Design the housing for one driven measuring wheel of a floor profiling robot, 25 a year. Take the wheel axis at the housing's outer face as datum. The shaft runs in two 12 × 28 × 8 mm bearings that start 16 and 44 mm in, with a lock nut behind them that needs 30 mm of spanner room. A gear motor 32 mm in diameter lies parallel, 34 mm ahead; it has a 16 mm pilot and four M3 holes on a 26 mm circle. Two gears 36 mm across turn between 4 and 12 mm in, and need a closed case.

A plate lies 61 mm above the axis and must aim the wheel within 0.05°. A panel stands 20 mm behind the axis, and a floor 38 mm below. One M3 screw through the panel enters the housing 5 mm in and 38 mm above the axis. The wheel brings 85 N, 25 mm outside the face.

Gear mesh and wheel position both depend on how the bores lie to each other, so one milled block of 6061 holds them all. The gear room, bearing seat and motor pilot are cut from the outer face in one set-up, which fixes the 34 mm centres.

The gear room is two 37 mm bores, 13 mm deep. A 6 mm wall behind it carries the motor. The bearing seat runs on to 52 mm and ends on a 2 mm shoulder, with a circlip groove in front. The nut's 30 mm bore makes the block 60 mm long. Between that bore and the motor's 33 mm one, 34 − 15 − 16.5 = 2.5 mm of wall remains. The thinnest wall is 20 − 18.5 = 1.5 mm, between the gear room and the panel.

The top has four M6 threads and two reamed 4 mm dowel holes 44 mm apart. Play of 0.02 mm over that distance turns the wheel by 0.03°.

CAD program (FreeCAD, mm):

```python
"""Hub block."""

import math
import FreeCAD as App
import Part
from FreeCAD import Vector

FACES = {"+X": (1, 0, 0), "-X": (-1, 0, 0), "+Y": (0, 1, 0), "-Y": (0, -1, 0), "+Z": (0, 0, 1), "-Z": (0, 0, -1)}
COARSE = {3: 0.5, 4: 0.7, 5: 0.8, 6: 1, 8: 1.25, 10: 1.5}
CLEARANCE = {3: 3.4, 4: 4.5, 5: 5.5, 6: 6.6, 8: 9}  # ISO 273 medium
COUNTERBORE = {3: 6.5, 4: 8, 5: 10, 6: 11, 8: 15}
COUNTERSINK = 2.24  # head of ISO 10642, in diameters
LEAD_IN = 0.5
REAMER_STOCK, REAMER_ROOM = 0.2, 1


class Holes:
    """Like holes that enter a piece from one side; 'at' holds the middles of their mouths."""

    def __init__(self, kind, size, face, at, depth, blind=False, sink=0, fine=0):
        self.kind = kind  # drilled, clear, counterbored, countersunk, tapped, reamed or bored
        self.size = size  # the hole's diameter, or the screw's
        self.face = face
        self.at = at
        self.depth = depth
        self.blind = blind
        self.sink = sink  # depth of the counterbore
        self.fine = fine  # pitch, where it is not the coarse one

    @property
    def pitch(self):
        return self.fine or COARSE[self.size]

    @property
    def drill(self):
        """Diameter and depth of the drilled hole."""
        if self.kind == "tapped":
            return round(self.size - self.pitch + 0.01, 1), self.depth + 3 * self.pitch * self.blind
        if self.kind == "reamed":
            return self.size - REAMER_STOCK, self.depth + REAMER_ROOM * self.blind
        return (self.size if self.kind in ("drilled", "bored") else CLEARANCE[self.size]), self.depth

    @property
    def wall(self):
        """Radius and height along the wall, from the mouth down."""
        r, (core, bottom) = self.size / 2, self.drill
        core /= 2
        if self.kind == "counterbored":
            wide = COUNTERBORE[self.size] / 2
            mouth = [(wide, 0), (wide, -self.sink), (core, -self.sink)]
        elif self.kind == "countersunk":
            mouth = [(r * COUNTERSINK, 0), (core, core - r * COUNTERSINK)]
        elif self.kind in ("reamed", "bored"):
            lead = LEAD_IN if self.size > 8 else 0.3
            mouth = [(r + lead, 0), (r, -lead)]
        else:
            mouth = [(r if self.kind == "tapped" else core, 0)]
        if self.kind not in ("tapped", "reamed"):
            return mouth + [(core, -bottom)]
        return mouth + [(r, -self.depth)] + [(core, -self.depth), (core, -bottom)] * self.blind


def on_circle(diameter, count, first=0):
    turns = [math.radians(first + 360 * k / count) for k in range(count)]
    return [(diameter / 2 * math.cos(a), diameter / 2 * math.sin(a)) for a in turns]


PAIR = (-1, 1)
TRACK = 1300
DISC_D, DISC_T = 150, 6
AXLE_Z = DISC_D / 2
HUB_OUT = 22
HUB_X = TRACK / 2 - DISC_T / 2 - HUB_OUT
BEARING_6001 = (12, 28, 8)
CIRCLIP_28 = (29.4, 1.3)
SEAT_LIP = 3  # from a bore's mouth to its first bearing
NUT_ROOM = 30
SEAT_SHOULDER = 2
BEAM, BEAM_GAP = 40, 4
HALF = BEAM / 2
SLIDER_Z = 120
BEAM_Z = SLIDER_Z + BEAM + BEAM_GAP
MODULE = 1
GEAR_TEETH = 34
GEAR_D, MOTOR_AHEAD = MODULE * (GEAR_TEETH + 2), MODULE * GEAR_TEETH
GEAR_ROOM_DEPTH = 13
MOTOR_WALL = 6
MOTOR_D = 32
MOTOR_PILOT = 16
MOTOR_SCREWS = on_circle(26, 4, 45)
MOTOR_IN = GEAR_ROOM_DEPTH + MOTOR_WALL
CASE_FRONT = 56
CASE_HALF = 25
COVER_SCREWS = [(y, s * 19.5) for y in (-15, 49) for s in PAIR]
HUB_SPACER_L, HUB_THROUGH, HUB_SHOULDER = 20, 25, GEAR_ROOM_DEPTH + SEAT_LIP
HUB_SEAT_DEPTH = HUB_SHOULDER + 2 * BEARING_6001[2] + HUB_SPACER_L


def case_holes(outer, inner, length):
    """The bores for a hub, its gears and its motor in a block that reaches inward from its outer face at x = 0"""
    def at(depth, *spots):
        return [(depth * FACES[inner][0], y, z) for y, z in spots]
    hub, motor = (0, 0), (MOTOR_AHEAD, 0)
    return {"gears": Holes("bored", GEAR_D + 1, outer, at(0, hub, motor), GEAR_ROOM_DEPTH, blind=True),
            "seat": Holes("bored", BEARING_6001[1], outer, at(GEAR_ROOM_DEPTH, hub), HUB_SEAT_DEPTH - GEAR_ROOM_DEPTH, blind=True),
            "shoulder": Holes("drilled", HUB_THROUGH, inner, at(HUB_SEAT_DEPTH + SEAT_SHOULDER, hub), SEAT_SHOULDER),
            "pilot": Holes("reamed", MOTOR_PILOT, outer, at(GEAR_ROOM_DEPTH, motor), MOTOR_WALL),
            "motor screws": Holes("counterbored", 3, outer, at(GEAR_ROOM_DEPTH, *[(MOTOR_AHEAD + y, z) for y, z in MOTOR_SCREWS]), MOTOR_WALL, sink=3.2),
            "cover screws": Holes("tapped", 3, outer, at(0, *COVER_SCREWS), 7.5, blind=True),
            "nut": Holes("drilled", NUT_ROOM, inner, at(length, hub), length - HUB_SEAT_DEPTH - SEAT_SHOULDER, blind=True),
            "motor": Holes("drilled", MOTOR_D + 1, inner, at(length, motor), length - MOTOR_IN, blind=True)}


BOX_X = 170
BOX_Z = 37
PLATE = 8
AXLE_UP = AXLE_Z - BOX_Z
FRAME_Z = BEAM_Z - HALF  # top of the plate that lies on the block
EDGE_X = 450
EDGE_UP = 76
BLOCK_L, BLOCK_UP = 60, FRAME_Z - PLATE - AXLE_Z
BLOCK_SCREWS, BLOCK_DOWELS = [(s * 18 - BLOCK_L / 2, t * 11) for s in PAIR for t in PAIR], [(s * 22 - BLOCK_L / 2, 0) for s in PAIR]
DOWEL_D = 4
BLOCK_SIDE = [(-HALF, -CASE_HALF, 6), (CASE_FRONT, -CASE_HALF, 6), (CASE_FRONT, CASE_HALF, 6), (HALF, CASE_HALF, 9), (HALF, BLOCK_UP), (-HALF, BLOCK_UP)]
BLOCK_CASE = case_holes("+X", "-X", BLOCK_L)
BLOCK_SCREW_HOLES = Holes("tapped", 6, "+Z", [(x, y, BLOCK_UP) for x, y in BLOCK_SCREWS], 14, blind=True)
BLOCK_DOWEL_HOLES = Holes("reamed", DOWEL_D, "+Z", [(x, y, BLOCK_UP) for x, y in BLOCK_DOWELS], 9, blind=True)
BLOCK_PANEL_HOLE = Holes("tapped", 3, "-Y", [(BOX_X + EDGE_X - HUB_X, -HALF, EDGE_UP - AXLE_UP)], 9, blind=True)
BLOCK_HOLES = [BLOCK_SCREW_HOLES, BLOCK_DOWEL_HOLES, BLOCK_PANEL_HOLE]


def outline(corners):
    """A face in the YZ plane through corners (y, z[, radius])."""
    points = [Vector(0, c[0], c[1]) for c in corners]
    bends = []
    for k, (point, corner) in enumerate(zip(points, corners)):
        if len(corner) < 3:
            bends.append((point, None, point))
            continue
        radius = corner[2]
        before = (points[k - 1] - point).normalize()
        after = (points[(k + 1) % len(points)] - point).normalize()
        half = before.getAngle(after) / 2
        reach = radius / math.tan(half)
        middle = point + (before + after).normalize() * (radius / math.sin(half) - radius)
        bends.append((point + before * reach, middle, point + after * reach))
    edges = []
    for (start, middle, end), following in zip(bends, bends[1:] + bends[:1]):
        if middle is not None:
            edges.append(Part.Arc(start, middle, end).toShape())
        edges.append(Part.LineSegment(end, following[0]).toShape())
    return Part.Face(Part.Wire(edges))


def rod(face, at, top, bottom):
    """A cylinder or cone between two (radius, height) along a face's normal."""
    (r0, z0), (r1, z1) = top, bottom
    normal = Vector(*FACES[face])
    start = Vector(*at) + normal * z0
    if r0 == r1:
        return Part.makeCylinder(r0, z0 - z1, start, normal * -1)
    return Part.makeCone(r0, r1, z0 - z1, start, normal * -1)


def drill(body, *tables):
    for holes in tables:
        wall = holes.wall
        for at in holes.at:
            for top, bottom in zip(wall, wall[1:]):
                if top[1] != bottom[1]:
                    body = body.cut(rod(holes.face, at, top, bottom))
    return body


def gear_case(body, case):
    """The bores of a hub's drive, with the groove for the bearings' circlip."""
    body = drill(body, *case.values())
    seat, r = case["seat"], CIRCLIP_28[0] / 2
    return body.cut(rod(seat.face, seat.at[0], (r, CIRCLIP_28[1] - SEAT_LIP), (r, -SEAT_LIP)))


hub = outline(BLOCK_SIDE).extrude(Vector(-BLOCK_L, 0, 0))
hub = gear_case(hub, BLOCK_CASE)
hub = drill(hub, *BLOCK_HOLES)

result = hub.removeSplitter()
Part.show(result)
```
